A geared motor raises a one-tonne pallet by turning a large ring gear on a lifting screw. The small gear on the motor's shaft is wanted.

- Mating gear: module 2.5, 20 degrees, 100 teeth, 20 mm face, centre distance 156.25 mm.
- Shaft: 14 mm with a 5 mm key, pointing down. Its shoulder is z = 0, with z measured downwards, and its end at z = 33 has an M5 thread.
- The mating teeth lie from z = 13 to 33.
- A plate surrounds the shaft down to z = 10, with a 40 mm hole.
- The gear must come off downwards through a 76 mm hole in the floor, whose top is at z = 45.
- Torque: 24 N m, either way, at up to 188 rpm; the load also hangs on these teeth while the vehicle drives.
- Greased, indoors. 300 a year.

The centre distance leaves 2 x 156.25 / 2.5 - 100 = 25 teeth. The tips are 67.5 mm across, which passes the 76 mm service hole but not the 40 mm hole in the plate. So a 30 mm hub, 12 long, reaches through the plate, and the teeth start below it. They are 22 wide and overlap the mating face by 1 mm at each end.

At 24 N m the tooth force is 24 / 0.031 = 770 N, and the root bends with about 45 MPa. Wear matters more, so the gear is hobbed from 42CrMo4 and its teeth are induction-hardened. The hub is smaller than the tooth roots, so the hob runs out freely; a 1.5 mm fillet joins them.

Bore and keyway run right through for broaching. The gear is 34 long and stands 1 mm past the shaft's end, so a washer and the M5 screw clamp it against the shoulder.

The part in CadQuery (millimetres):

```python
"""Pinion."""

import math
import cadquery as cq

MODULE = 2.5
BACKLASH = 0.1
SHAFT = 14
KEY = 5
KEYWAY = 9.3
TEETH = 25
HUB = 30
HUB_LENGTH = 12
LENGTH = 34
HUB_ROOT = 1.5
LEAD_IN = 0.5


def teeth(count, z):
    """An involute spur gear's outline at z, 20 degrees, with a tooth on +x."""
    pitch_r, angle = MODULE * count / 2, math.radians(20)
    base_r, tip_r, root_r = pitch_r * math.cos(angle), pitch_r + MODULE, pitch_r - 1.25 * MODULE
    involute = lambda r: math.tan(a := math.acos(min(base_r / r, 1))) - a
    half = lambda r: (math.pi * MODULE / 2 - BACKLASH) / (2 * pitch_r) + involute(pitch_r) - involute(r)
    polar = lambda r, a: (r * math.cos(a), r * math.sin(a))
    foot_r, step = pitch_r - 0.85 * MODULE, 2 * math.pi / count
    root_half = half(foot_r) + 0.22 * MODULE / root_r
    outline = cq.Workplane("XY", origin=(0, 0, z)).moveTo(*polar(root_r, -root_half))
    for k in range(count):
        a = k * step
        outline = (
            outline.lineTo(*polar(foot_r, a - half(foot_r)))
            .threePointArc(polar(pitch_r, a - half(pitch_r)), polar(tip_r, a - half(tip_r)))
            .lineTo(*polar(tip_r, a + half(tip_r)))
            .threePointArc(polar(pitch_r, a + half(pitch_r)), polar(foot_r, a + half(foot_r)))
            .lineTo(*polar(root_r, a + root_half))
        )
        if k < count - 1:
            outline = outline.lineTo(*polar(root_r, a + step - root_half))
    return outline.close()


hub = cq.Workplane("XY").circle(HUB / 2).extrude(HUB_LENGTH)
wheel = teeth(TEETH, HUB_LENGTH).extrude(LENGTH - HUB_LENGTH)

# The edge where the hub meets its wheel
hub_root = cq.selectors.BoxSelector(
    (-HUB / 2 - 1, -HUB / 2 - 1, HUB_LENGTH - 1),
    (HUB / 2 + 1, HUB / 2 + 1, HUB_LENGTH + 1),
    boundingbox=True,
)
body = hub.union(wheel).edges(hub_root).fillet(HUB_ROOT)

# The bore, with its lead-in at the hub's end
body = body.cut(cq.Workplane("XY").circle(SHAFT / 2).extrude(LENGTH))
body = body.faces("<Z").edges(cq.selectors.RadiusNthSelector(0)).chamfer(LEAD_IN)

keyway = cq.Workplane("XY").box(KEYWAY, KEY, LENGTH, centered=(False, True, False))  # DIN 6885 key

result = body.cut(keyway)
```
